Job: carry the lower edge of a cold frame's side panel, and tie the front feet to the rear feet. Two per frame, 120,000 a year.

Datum: the rail's underside, at mid-length.

- Panel: 3.8 mm twin-wall polycarbonate, slid in from above after the rail is in place, and free to move. Its open flutes drip.
- Uprights: facing ends 559.7 mm apart.
- Feet: each guides the rail in a 6.15 mm gap. A snap hook on the inner side, 255.5 mm from the middle, has its catching face 10 mm up.
- Tie: a 2.9 × 6.5 mm tapping screw comes up through each foot on the rail's centreline, 274 mm from the middle. Its head seats 2.5 mm below the datum. The panel must never rest on its tip.

Allow for a 25 N pull along the rail, when the frame is dragged by one wall. Damp soil lies just below.

The screw's tip ends 6.5 − 2.5 = 4 mm above the underside, and that settles the section. Two shelves inside the channel carry the panel at 4.5 mm, 0.5 mm clear of the tip. The tie screws must be ordered with flat ends, and are then 6.5 mm long at most: a pointed one may be 0.8 mm longer, and its tip would then stand at 4.8 mm, 0.3 mm above the shelves, where a rib of the panel could come to rest on it. The shelves stand out 0.75 mm from each leg and leave a 2.8 mm gap, which the 3.8 mm panel cannot drop through.

The rail is extruded in 6063 aluminium, anodised and sawn to 559 mm. The legs are 0.85 mm thick, but the web is 1.5 mm, so that the tie screws get more than one full turn of their 1.1 mm pitch. Their pilot holes are 2.3 mm, which lets the flat ends in.

The slot is plain and 4.3 mm wide, because the panel has to slide in and stay free. A rib on the inner leg, with its top 9.5 mm up, lies under the foot's hook. Two 2.5 mm holes in the web let the drips out.

CAD program (FreeCAD, mm):

```python
"""Side bottom rail. It lies along z, with mid-length at z = 0, the underside on y = 0, up to +y and the inner side to +x."""

import FreeCAD as App
import Part
from FreeCAD import Vector

DEPTH = 600
INSET = 5                                   # from the outer corner to the middle of a wall
WALL_Y = DEPTH / 2 - INSET
RAIL_W = 6
RAIL_H = 13
T = 0.85                                    # wall
EDGE_R = 0.8
ROOT_R = 0.3
LATCH_TOP, LATCH_H, LATCH_OUT = 9.5, 1, 1.5         # rib that the feet's hooks hold
DRAIN_D, DRAIN_PITCH = 2.5, 300
END_GAP = 0.5                               # between a rail's end and the upright
BOTTOM_TIE, TIE_WEB = 26, 1.5               # up through the foot, into the bottom rail's thicker web
SHELF_AT, SHELF_OUT = 4.5, 0.75             # two ribs in that rail carry the sheet above the tips of the screws, which must be flat-ended
PLAY = 0.3
BEAD_R = RAIL_W / 2 - T - PLAY
PORT_D = 2.3
SOCKET_BACK = BEAD_R + PLAY                 # from the middle of a corner to the side upright's web
SIDE_LEN = round(2 * (WALL_Y - SOCKET_BACK - RAIL_H - END_GAP))


def corners(body, *points):
    """The lengthwise edges at these points of the section."""
    middles = [Vector(x, y, 0) for x, y in points]
    return [e for e in body.Edges if any(e.CenterOfMass.distanceToPoint(m) < 1e-4 for m in middles)]


def opposite(points):
    return [(-x, y) for x, y in reversed(points)]


def channel(half):
    """Glazing channel for 3.8 to 4 mm twin-wall sheet, as extruded."""
    out = RAIL_W / 2
    section = [Vector(x, y, -SIDE_LEN / 2) for x, y in [*half, *opposite(half)]]
    body = Part.Face(Part.makePolygon(section + section[:1])).extrude(Vector(0, 0, SIDE_LEN))
    rounded = [*half[1:3], half[-1]]        # top of the leg and root of the web
    body = body.makeFillet(ROOT_R, corners(body, *rounded, *opposite(rounded)))
    return body.makeFillet(EDGE_R, corners(body, (out, 0), (-out, 0)))


def ledge(start, reach):
    """A square rib on the outside of a leg."""
    out = RAIL_W / 2
    rib = Part.makeBox(reach + T / 2, LATCH_H, SIDE_LEN, Vector(out - T / 2, start, -SIDE_LEN / 2))
    return rib.makeFillet(ROOT_R, corners(rib, (out + reach, start), (out + reach, start + LATCH_H)))


def side_bottom_rail():
    """The tie screws hold in the web, and the sheet stands on the shelves above them."""
    out = RAIL_W / 2
    face = out - T
    shelf = [(face, SHELF_AT), (face - SHELF_OUT, SHELF_AT), (face - SHELF_OUT, SHELF_AT - T), (face, SHELF_AT - T)]
    body = channel([(out, 0), (out, RAIL_H), (face, RAIL_H), *shelf, (face, TIE_WEB)])
    body = body.fuse(ledge(LATCH_TOP - LATCH_H, LATCH_OUT)).removeSplitter()
    return body.makeFillet(ROOT_R, corners(body, *shelf[1:], *opposite(shelf[1:])))


def web_holes(d, at):
    """Pins for a pair of holes through the web, at both sides of the rail's middle."""
    return [Part.makeCylinder(d / 2, TIE_WEB + T, Vector(0, 0, z), Vector(0, 1, 0)) for z in (-at, at)]


result = (
    side_bottom_rail()
    .cut(web_holes(DRAIN_D, DRAIN_PITCH / 2))
    .cut(web_holes(PORT_D, DEPTH / 2 - BOTTOM_TIE))
)
Part.show(result)
```
